Each blade grip of a two-blade helicopter rotor needs a lever by which a link turns it.

Datum: where the blade's axis crosses the mast's. y runs out along the blade, x toward its leading edge.
- The grip has an upright flat at x = 17 mm, 18 mm high, from y = 23 to 60 mm. Two M4 threads lie in it on the blade's axis, at y = 34.5 and 44.5 mm.
- The link's ball has its centre at x = 30, y = 0, level with the axis, so that the rotor's teeter doesn't change the pitch. It is 8 mm wide and is screwed on along y with an M3 × 14.
- The hub fills the space up to x = 16 and y = 22 mm.
- Turning the blade takes 4 N m, so the link pushes or pulls with 133 N, up or down.
- Needed: 80 a year.

The ball sits beside the hub, but the screws sit further out on the grip, so the arm has to reach back round the hub's corner. I mill it as a flat cranked piece from 12 mm plate of 7075, with all its outline in one plane.

A foot 6 mm thick lies on the grip's flat and starts at y = 24, 2 mm clear of the hub. Countersunk M4 screws keep its outside smooth. From there the arm slants out to an 8 mm wide end, whose face at y = 4 puts the ball's centre at y = 0. The M3 thread there is 7 mm deep for the 6 mm of screw.

The load is upright, so the 12 mm height does the work. The neck beside the foot is about 4.5 mm wide: 133 N × 24 mm over 108 mm³ gives 30 MPa in bending. The ball also lies 10 mm to the side of the neck's own line, which twists it: 133 N × 10 mm over 63 mm³ adds 21 MPa of shear. Together that stays under 50 MPa, and 7075-T6 stands about 160 MPa through 500 million reversals. The screws are 10 mm apart: the inner one sees about 133 × 39.5 / 10 + 67 = 590 N across it, and the outer one 460 N, which M4 carries.

CAD program (CadQuery, mm):

```python
"""Pitch arm."""

import cadquery as cq

PITCH = {2: 0.4, 2.5: 0.45, 3: 0.5, 4: 0.7, 5: 0.8, 6: 1.0, 8: 1.25}
CLEAR = {2: 2.4, 2.5: 2.9, 3: 3.4, 4: 4.5, 5: 5.5, 6: 6.6}
BALL_W = 8
SWASH_TOP_R = 30
GRIP_Y = (23, 60, 74, 116)
BARREL = 34
ARM_SCREWS, ARM_END, ARM_T = (34.5, 44.5), 51.5, 12  # the screws stand between the seats of the bearings inside the grip


def outline(points, thickness):
    """A plate about z = 0 through (x, y) or (x, y, corner radius)."""
    plate = cq.Workplane("XY").polyline([point[:2] for point in points]).close().extrude(thickness / 2, both=True)
    for x, y, radius in (point for point in points if len(point) > 2):
        plate = plate.edges("|Z").edges(cq.selectors.NearestToPointSelector((x, y, 0))).fillet(radius)
    return plate


def tapped(place, d, depth):
    """A blind thread, with its core drilled three pitches deeper."""
    core = round((d - PITCH[d]) * 20) / 20
    thread = place.circle(d / 2).extrude(-depth)
    return thread.union(place.circle(core / 2).extrude(-(depth + 3 * PITCH[d])))


def countersunk(place, d, depth):
    """For an ISO 10642 head."""
    return place.cskHole(CLEAR[d], 2 * 1.12 * d, 90, depth)


inner, end = BARREL / 2, BALL_W / 2
arm = outline([(SWASH_TOP_R - 4, end), (SWASH_TOP_R + 4, end), (SWASH_TOP_R + 4, end + 11, 4), (inner + 6, ARM_SCREWS[0] - 6, 5), (inner + 6, ARM_END, 2),
               (inner, ARM_END), (inner, GRIP_Y[0] + 1), (inner + 4.5, GRIP_Y[0] + 1, 2.2), (SWASH_TOP_R - 4, end + 7, 5)], ARM_T)
screws = arm.copyWorkplane(cq.Workplane("YZ", origin=(inner + 6, 0, 0))).pushPoints([(y, 0) for y in ARM_SCREWS])
arm = countersunk(screws, 4, 6)
arm = arm.cut(tapped(cq.Workplane("XZ", origin=(SWASH_TOP_R, end, 0)), 3, 7))

result = arm
```
